The lift's deck needs to know that a pallet has arrived. A photoelectric sensor looks at the pallet's end from behind the stop bar; please design its holder.

- The stop bar lies on the deck and is 50 mm deep and 70 mm high. Pallets touch its front face.
- The sensor is an M18 barrel, held by two nuts 24 mm across flats. Its axis must be 135 mm above the deck, pointing over the bar.
- From the plane of the bar's back face, the nose reaches 48 mm forward and the tail 22 mm back, where the cable leaves.
- Trucks and people work round the deck, so tail and cable need cover at the sides.

60 a year.

A length of steel channel does both jobs here, holder and guard. I use 100 x 50 x 5 in S235, sawn to 175 mm and stood on end behind the stop bar, with its flat back against the bar. It is welded to bar and deck.

One hole of 18.5 mm goes through the web, 135 mm above the deck, where the sensor looks over the 70 mm bar. Its nose ends 2 mm behind the bar's front face, so a pallet never touches it.

The flanges point away from the pallet and reach 50 mm back, 28 mm past the sensor's tail. They shield the tail and the start of the cable from a knock at the side, and the 100 mm width leaves room to turn the nuts. Above the sensor's axis 40 mm of channel remain.

Sawing and one drilled hole make the whole part.

The model, in build123d:

```python
"""Switch upright, drawn lying down: x points up, with the deck at x = -87.5, and the bar's back face is at z = 0."""

from build123d import *

STANDING = (Align.CENTER, Align.MIN)
CUT = Mode.SUBTRACT
EYE_CHANNEL = (100, 50, 5)
UPRIGHT_H = 175
PALLET_EYE_Z = 135
SENSOR_HOLE = 18.5


def channel(section, length):
    w, h, wall = section
    with BuildPart() as bar:
        with BuildSketch(Plane.YZ):
            Rectangle(w, h, align=STANDING)
            with Locations((0, wall)):
                Rectangle(w - 2 * wall, h, align=STANDING, mode=CUT)
        extrude(amount=length / 2, both=True)
    return bar.part


with BuildPart() as upright:
    add(channel(EYE_CHANNEL, UPRIGHT_H))
    with Locations((PALLET_EYE_Z - UPRIGHT_H / 2, 0)):
        Hole(SENSOR_HOLE / 2)

result = upright.part
```
